- Guards a short belt drive on the side of a linear axis, against fingers and falling chips.
- Datum: middle of the carrying plate's outer face. The plate is 158 mm long and 70 mm high.
- Large pulley with belt: 64 mm across, axis 44 mm to one side of the datum. Small pulley: 29 mm across, axis 32.5 mm to the other, adjustable 5 mm inward and 2.5 mm outward.
- Nothing that turns reaches further than 25 mm from the plate.
- Two standoffs with M3 threads end 31 mm from the plate, 73 mm left and right of the datum and 27 mm below it.
- Two small steel tongues, 122 mm apart, hold the upper edge; each needs a flat of 8 x 9 mm inside the top wall.
- Fitters take it off for every belt change. 300 a year.

The belt nearly fills the plate's height, so the wall has to be thin. With 1.2 mm sheet the inside is 67.6 mm high, and the 64 mm belt circle keeps 1.8 mm above and below.

The cover is a tray of DC01, laser-cut and folded on four sides, 158 x 70 mm to match the plate. It is 32.2 mm deep, so its back rests on the standoffs while its rim meets the plate, and the pulleys keep 6 mm to the back.

The short walls are folded first. The long ones then lap over their ends with a gap of 0.2 mm, which closes the corners along the walls without welding. At the back, where two bends meet, folding leaves a hole of just over 1 mm in each corner. No finger gets in, but fine chips would fall through the upper two, so each of these is closed with a drop of weld, 3 mm across, before painting. The drops stay within the tray's outline. The lower two holes stay open. Bends have a 1 mm inside radius.

Two 3.4 mm holes in the back take the lower screws. The top wall stays plain, so the steel tongues can be spot-welded inside it. The tray is tumbled to break its cut edges, because hands take hold of it, and painted after welding.

The model, in CadQuery:

```python
"""Reduction cover. A folded tray, its back on z = 0. The long walls lap over the ends of the short ones."""

import cadquery as cq

BOX_L = 158
BOX_H = 70
BOX_T, BOX_R, BOX_GAP = 1.2, 1, 0.2  # folded edges are round
DROP_D, DROP_IN = 3, 1.8  # drops of weld in the upper back corners: size, and their middle from each outer face
STANDOFFS = [(x, -27) for x in (-73, 73)]  # from the box's middle; the cover's lower edge is screwed to them
STANDOFF_L = 31
BOX_DEPTH = STANDOFF_L + BOX_T
CLEARANCE = {3: 3.4, 4: 4.5, 5: 5.5}

BOX_BEND = BOX_R + BOX_T
BOX_WALL = BOX_DEPTH - BOX_BEND
BOX_END_W = BOX_H - 2 * (BOX_T + BOX_GAP)


def folded(plane, across, along):
    """A sheet folded up at both sides, as long as its bends."""
    side = across / 2
    return (
        cq.Workplane(plane)
        .moveTo(-side, BOX_DEPTH)
        .vLineTo(BOX_BEND)
        .tangentArcPoint((BOX_BEND, -BOX_BEND))
        .hLineTo(side - BOX_BEND)
        .tangentArcPoint((BOX_BEND, BOX_BEND))
        .vLineTo(BOX_DEPTH)
        .hLineTo(side - BOX_T)
        .vLineTo(BOX_BEND)
        .tangentArcPoint((-BOX_R, -BOX_R))
        .hLineTo(-side + BOX_BEND)
        .tangentArcPoint((-BOX_R, BOX_R))
        .vLineTo(BOX_DEPTH)
        .close()
        .extrude(along / 2 - BOX_BEND, both=True)
    )


# above the bends the walls reach further into the corners
walls = cq.Workplane("XY", origin=(0, 0, BOX_BEND))
long_walls = walls.rarray(1, BOX_H - BOX_T, 1, 2).rect(BOX_L, BOX_T).extrude(BOX_WALL)
end_walls = walls.rarray(BOX_L - BOX_T, 1, 2, 1).rect(BOX_T, BOX_END_W).extrude(BOX_WALL)

holes = cq.Workplane("XY").pushPoints(STANDOFFS).circle(CLEARANCE[3] / 2).extrude(BOX_T)

drops = (  # they keep chips out
    cq.Workplane("XY")
    .pushPoints([(end * (BOX_L / 2 - DROP_IN), BOX_H / 2 - DROP_IN, DROP_IN) for end in (-1, 1)])
    .sphere(DROP_D / 2)
)

result = (
    folded("YZ", BOX_H, BOX_L)
    .union(folded("XZ", BOX_L, BOX_H))
    .union(long_walls)
    .union(end_walls)
    .cut(holes)
    .union(drops)
)
```
